- Two of these cross a trolley from side plate to side plate, and a 2 t hoist hangs from their middles. 6,000 a year.
- Datum: the middle plane of the hoist's hanger, which is 15 mm thick with a 27.5 mm bore.
- Side plates: 10 mm thick, with a 40 mm long bush on the inside at each bolt; inner faces 117.5 mm either side of the datum on a 200 mm beam, 97.5 mm on a 160 mm one.
- Loose spacers, bore 27.5 mm, fill the rest. A fitter moves them from inside the plates to outside, on site and with hand tools. In both settings the stack ends 183.5 mm from the datum and must stay clamped.
- Load at the datum, on the heavier-loaded bolt: 13.8 kN rated, 19.8 kN when the overload clutch slips.
- The trolley may be 650 mm wide at most.

This is a beam loaded in the middle, and the wide setting is the hard one. Taking support only at the plates' inner faces, the bolt sees 9.9 kN × 117.5 mm / 1,932 mm³ = 602 MPa with the clutch slipping. At the rated load it is already 420 MPa, which rules out S355. Quenched and tempered 42CrMo4 yields at about 750 MPa in this size.

The bores set the diameter at 27 mm, so bright bar serves as it comes, and only the ends are machined. Each has 40 mm of M27 × 3 for a locking nut. The threads start 178 mm out, well beyond the plates, so the full section carries the bending.

The spacer stack ends in the same place for both beams, so one length does for both: 436 mm. That leaves 12.5 mm showing past a 22 mm nut. The ends are chamfered 2 mm to start the nuts.

CAD program (build123d, mm):

```python
"""Load bolt."""

from math import radians, tan
from build123d import *

BOLT_D = 27
BOLT_HALF = 218
CUT = Mode.SUBTRACT


def outline(*corners):
    """A polygon from corners (x, y), (x, y, radius) or (x, y, -chamfer)."""
    if sum(a[0] * b[1] - a[1] * b[0] for a, b in zip(corners, corners[1:] + corners[:1])) < 0:
        corners = corners[::-1]
    with BuildSketch() as shape:
        Polygon(*[c[:2] for c in corners], align=None)
        for x, y, size in (c for c in corners if len(c) == 3):
            (fillet if size > 0 else chamfer)(shape.vertices().sort_by_distance((x, y, 0))[0], abs(size))
    return shape.sketch


def turned(*corners, mode=Mode.ADD):
    """Revolves an outline of (radius, z) about Z."""
    revolve(Plane.XZ * outline(*corners), Axis.Z, mode=mode)


def stud(d, start, end, edge):
    """The section of a pin with chamfered ends."""
    return [(0, start), (d / 2, start, -edge), (d / 2, end, -edge), (0, end)]


def centre_hole(face, inward):
    """A 60 degree centre hole in an end face."""
    turned((0, face), (CENTRE_D / 2, face), (0, face + inward * CENTRE_D / 2 * tan(radians(60))), mode=CUT)


CENTRE_D = 5
LOAD_BOLT = stud(BOLT_D, -BOLT_HALF, BOLT_HALF, 2)

with BuildPart() as part:
    turned(*LOAD_BOLT)
    centre_hole(BOLT_HALF, -1)

result = part.part
```
